A robot hand is shown on a hollow aluminium drum, and this piece closes the drum's lower end. The wall is 247 mm across outside and 1.5 mm thick. Underneath go eight stick-on rubber feet, 20 mm across, evenly spaced on a 226 mm circle, the first at 0 degrees.

The whole stand weighs about 2.9 kg. Where visitors can reach it, it will be screwed to the table from below, and must then take a 20 N tug at 640 mm height. The fitter has to get a hand and a screwdriver up inside, to reach five screws and two cable ties under the drum's top. Make 200 a year.

The feet want a wide rim and the fitter wants a hole, so this is a flat ring: 247 mm outside, 190 inside. The hole takes a forearm, and the feet still lie 8 mm from its edge.

I cut it by laser from 3 mm 5052, which welds well to the drum's wall. The outside matches the wall, so the seam can be dressed flush before painting.

Four M4 threads for the table screws sit on the feet's circle, at 22.5 degrees and every 90 from there, so each falls midway between two feet. A 20 N tug at 640 mm is 12.8 N m. The screw farthest from the tipping edge is at least 184 mm away and takes about 70 N, which four turns of thread in the plate hold easily.

CAD program (CadQuery, mm):

```python
"""Drum foot."""

import cadquery as cq

DRUM_D = 247
DRUM_PLATE = 3
DRUM_OPENING = 190
FOOT_PCD = 226
FEET = 8

result = (
    cq.Workplane("XY")
    .circle(DRUM_D / 2)
    .circle(DRUM_OPENING / 2)
    .extrude(DRUM_PLATE)
    .faces(">Z")
    .workplane()
    .polarArray(FOOT_PCD / 2, 180 / FEET, 360, 4)
    .hole(4)  # to screw it to a table where visitors may touch it
)
```
